- Lifts one corner of a 1.8 kg, 7-inch class quadcopter, turning anticlockwise seen from above.
- Thrust: 4.4 N in a hover, up to 25 N. Speed: about 22,000 rpm at full throttle, 26,000 with a fresh battery.
- The aircraft should reach 100 km/h.
- Datum: the motor's flat seat, 12 mm across. An M5 shaft stands 15.5 mm above it, threaded from 6 mm up. A lock nut 6.5 mm high with an 11.8 mm flange clamps the propeller.
- The next propeller's axis is 196.6 mm away.
- Knocks from grass and twigs, -20 to 40 °C.
- 4,000 a year, plus many spares.

Propellers get broken and replaced, so they must be cheap and tough: moulded polycarbonate.

Three blades reach 88.9 mm, which leaves nearly 19 mm between neighbouring discs. The outer half has 94 mm of pitch. At 22,000 rpm that is 124 km/h before slip, enough for 100.

Centrifugal pull governs the root. A blade weighs 2.35 g with its centre 40 mm out, which makes 500 N at 22,000 rpm and 700 N at 26,000. The root has about 32 mm², so the mean stress is 16 and 22 MPa. Bending adds to that, so it needs a spin test. The root leaves the hub nearly level, in line with the pull, with a 1 mm blend, and the hub is a full ring without pockets.

The hub is 13 mm across and 8 mm high, so the shaft stands 1 mm through the nut. Its bore is 5.1 mm at the seat and, like the outside, has 0.6° of draft. Blades thin from 4.4 mm at the hub to 1.4 at the tip. The trailing edge is 0.5 mm thick so that the mould fills.

The part in build123d (millimetres):

```python
"""Propeller CCW."""

from functools import cache
from math import pi, radians, sqrt, tan
from build123d import *

PROP_PITCH, HUB_D, HUB_H, HUB_BORE, HUB_DRAFT, BLADES = 94, 13, 8, 5.1, 0.6, 3
TRAILING_EDGE = 0.5  # the thinnest land that fills
ROOT_BLEND = 1  # between blade and hub
BLADE = [(3, 4.8, -4.3, 4.6, 2, 3.4), (6.5, 5.1, -4.4, 4.4, 8, 3.3),  # the root leaves the hub level, in line with the blade's pull
         (10, 5.9, -4.6, 4, 20, 3.2), (17, 8.2, -5.3, 3, 27, 4), (25, 10.5, -6.6, 2.4, 24, 4.9), (34, 11.7, -7, 2.1, 21, 5.2),
         (41, 11.6, -6.7, 1.9, 20, 5.2), (48, 11.2, -6.3, 1.8, 20, 5.1), (55, 10.6, -5.8, 1.7, 20, 4.9), (61, 10, -5.3, 1.6, 20, 4.7), (67, 9.3, -4.7, 1.55, 20, 4.5),
         (73, 8.4, -4, 1.5, 20, 4.3), (81, 7, -3.2, 1.4, 20, 4), (86, 5.4, -2.8, 1.4, 20, 3.8), (88.9, 2, -2.6, 1.4, 20, 3.5)]
AIRFOIL = [(0.025, 0.28, 0.17), (0.1, 0.56, 0.25), (0.3, 0.78, 0.22), (0.6, 0.68, 0.14), (0.85, 0.48, 0.08), (0.95, 0.27, 0.04), (1, 0, 0)]


def blade_station(row):
    """Radius, the leading and the trailing edge as (y, z), and the thickness."""
    radius, lead, trail, thickness, steepest, height = row
    slope = min(PROP_PITCH / (2 * pi * radius), tan(radians(steepest)))
    rise = slope * (lead - trail) / 2
    return radius, Vector(lead, height + rise), Vector(trail, height - rise), thickness


def blade_section(row):
    """One curve from the trailing edge over the back, round the nose and along the face."""
    radius, lead, trail, thickness = blade_station(row)
    stations = [*((along, 1, upper) for along, upper, _ in reversed(AIRFOIL)), (0, 0, 0), *((along, -1, lower) for along, _, lower in AIRFOIL)]
    skin = [lead + (trail - lead) * along + Vector(0, side * (share * (thickness - TRAILING_EDGE / 3) + along * TRAILING_EDGE / 2)) for along, side, share in stations]
    with BuildSketch(Plane.YZ.offset(radius)) as section:
        with BuildLine():
            add(Edge.make_spline(skin, parameters=[1 - side * sqrt(along) for along, side, _ in stations]))
            Line(skin[-1], skin[0])
        make_face()
    return section.sketch


def hub_room():
    """The bore. The hub is a full ring, since each blade pulls on it with 500 N at full throttle, and 700 N with a fresh battery."""
    with BuildPart() as room:
        with BuildSketch():
            Circle(HUB_BORE / 2)
        extrude(amount=HUB_H, taper=-HUB_DRAFT)
    return room.part


@cache
def make_propeller_ccw():
    with BuildPart() as blade:
        loft([blade_section(row) for row in BLADE])
    with BuildPart() as piece:
        with BuildSketch(Plane.XY.rotated((0, 0, 180 / BLADES))):
            Circle(HUB_D / 2)
        extrude(amount=HUB_H, taper=HUB_DRAFT)
        with PolarLocations(0, BLADES):
            add(blade.part)
        roots = piece.faces().filter_by(GeomType.CONE).edges().filter_by(GeomType.BSPLINE)
        fillet(roots.sort_by(SortBy.LENGTH)[-BLADES:], ROOT_BLEND)
        add(hub_room(), mode=Mode.SUBTRACT)
    return piece.part


result = make_propeller_ccw()
```
